- Supports the rear ends of two rails under a drone's hub plate, and latches the battery that slides on from behind. 50 a year.
- Datum: hub centre, x right as seen from the front, y aft; heights below the plate.
- Rails: tubes 12 x 10 mm, axes at x = ±38, 16 mm down, ending at y = 85.
- Plate screws: M3 at (±48, 90) and (±21, 99.5).
- The battery's shoes are 16 mm round, bored 12.6 mm, with a 5 mm slot along the top. They pass this part and end at y = 95.
- A wedge on the right shoe, 9 mm high, reaches x = 51. An M8 x 12 index plunger at y = 93, with a 5 mm pin and stroke, drops behind it.
- A reversed pack brings the wedge to x = -51 and must be stopped.
- Half of a 2.3 kg battery at 3 g: 34 N.

The shoes must run past the support, so only thin webs may join the rails to the plate. Each web is 4 mm thick in the 5 mm slot. Below it a 12 mm round carries on the rail's line to y = 104 and tapers to 6 mm over another 8 mm, to lead the shoes on.

Pegs of 9.6 mm reach 18 mm into the tubes. Even with 17 N at its tip a peg sees 17 x 18 / 87 = 3.5 MPa, so PA12 is ample. It is sintered with the pegs lying along the layers.

A 3.5 mm top plate ties everything together and holds four M3 inserts. On the right, a 16 mm boss takes the plunger's M8 insert. Its face is at x = 52, 1 mm clear of the wedge, and the pin drops 4 mm behind it. On the left, a fence from x = -47 to -52 blocks a reversed pack's wedge.

The model, in FreeCAD:

```python
"""Rail bridge. z runs up from the ground; the underside of the hub plate is at z = 305."""

import FreeCAD as App
import Part
from FreeCAD import Vector

ARM_Z = 322
SHEET = 2
INSERT_D = 4
INSERT_BOSS = 7.5
LEAD_IN = 0.4
RAIL_D = 12
RAIL_BORE = 10
RAIL_X = 38
RAIL_Z = 289
RAIL_TO = 85
CLAMP_H = 15
LOWER_Z = ARM_Z - CLAMP_H
UNDER_Z = LOWER_Z - SHEET
STRAP_Y = 99.5
STRAP_SCREW_X = 21
RAIL_PLAY = 0.4
BRIDGE_TO, BRIDGE_T, BRIDGE_BOSS, BRIDGE_WEB, BRIDGE_PEG, BRIDGE_SCREW = 104, 3.5, 6.5, 4, 18, (48, 90)
GUIDE_LONG, GUIDE_TIP, FENCE = 8, 6, (47, 52)  # the rails' tapered ends, and the fence that stops a reversed pack
LATCH_X, LATCH_Y, LATCH_BOSS = 52, 93, 16
LATCH_THREAD = (8, 12)
CATCH_H = 9
Y = Vector(0, 1, 0)


def rod(d, start, end):
    """A round boss or hole between two points."""
    way = Vector(*end) - Vector(*start)
    return Part.makeCylinder(d / 2, way.Length, Vector(*start), way)


def block(xs, ys, zs):
    """A box between two values on each axis."""
    return Part.makeBox(xs[1] - xs[0], ys[1] - ys[0], zs[1] - zs[0], Vector(xs[0], ys[0], zs[0]))


BRIDGE_BOLTS = [(s * BRIDGE_SCREW[0], BRIDGE_SCREW[1]) for s in (1, -1)]
STRAP_BOLTS = [(s * STRAP_SCREW_X, STRAP_Y) for s in (1, -1)]

span, web, tip, (thread_d, thread_long) = (RAIL_TO, BRIDGE_TO), BRIDGE_WEB / 2, BRIDGE_TO + GUIDE_LONG, LATCH_THREAD

bridge = block((-FENCE[1], LATCH_X + thread_long), span, (UNDER_Z - BRIDGE_T, UNDER_Z))
solids, holes = [], []

for x in (RAIL_X, -RAIL_X):
    peg_end = RAIL_TO - BRIDGE_PEG
    peg = rod(RAIL_BORE - RAIL_PLAY, (x, RAIL_TO, RAIL_Z), (x, peg_end, RAIL_Z))
    rim = [e for e in peg.Edges if abs(e.CenterOfMass.y - peg_end) < 0.01]
    solids.append(peg.makeChamfer(2 * LEAD_IN, rim))

for x in (RAIL_X, -RAIL_X):  # the tapered ends and webs lead the shoes on
    solids.append(rod(RAIL_D, (x, RAIL_TO, RAIL_Z), (x, BRIDGE_TO, RAIL_Z)))
    solids.append(Part.makeCone(RAIL_D / 2, GUIDE_TIP / 2, GUIDE_LONG, Vector(x, BRIDGE_TO, RAIL_Z), Y))
    side = [(web, RAIL_TO), (web, BRIDGE_TO), (0.5, tip - 1)]
    points = [Vector(x + dx, y, RAIL_Z) for dx, y in side] + [Vector(x - dx, y, RAIL_Z) for dx, y in reversed(side)]
    solids.append(Part.Face(Part.makePolygon(points + points[:1])).extrude(Vector(0, 0, UNDER_Z - RAIL_Z)))

solids.append(block((-FENCE[1], -FENCE[0]), (LATCH_Y, BRIDGE_TO), (RAIL_Z - CATCH_H / 2, UNDER_Z)))

# latch boss: round below, square up to the plate
low, high = LATCH_Y - LATCH_BOSS / 2, LATCH_Y + LATCH_BOSS / 2
a, b = Vector(LATCH_X, low, RAIL_Z), Vector(LATCH_X, high, RAIL_Z)
c, d = Vector(LATCH_X, high, UNDER_Z), Vector(LATCH_X, low, UNDER_Z)
latch = Part.Wire([
    Part.Arc(a, Vector(LATCH_X, LATCH_Y, RAIL_Z - LATCH_BOSS / 2), b).toShape(),
    Part.LineSegment(b, c).toShape(),
    Part.LineSegment(c, d).toShape(),
    Part.LineSegment(d, a).toShape(),
])
solids.append(Part.Face(latch).extrude(Vector(thread_long, 0, 0)))
holes.append(rod(thread_d + 1, (LATCH_X, LATCH_Y, RAIL_Z), (LATCH_X + thread_long, LATCH_Y, RAIL_Z)))  # seat of an M8 insert

for x, y in BRIDGE_BOLTS + STRAP_BOLTS:
    solids.append(rod(INSERT_BOSS + 1, (x, y, UNDER_Z), (x, y, UNDER_Z - BRIDGE_BOSS)))
    holes.append(rod(INSERT_D, (x, y, UNDER_Z), (x, y, UNDER_Z - BRIDGE_BOSS)))

bridge = bridge.multiFuse(solids).removeSplitter()
for hole in holes:
    bridge = bridge.cut(hole)

result = bridge.removeSplitter()
Part.show(result)
```
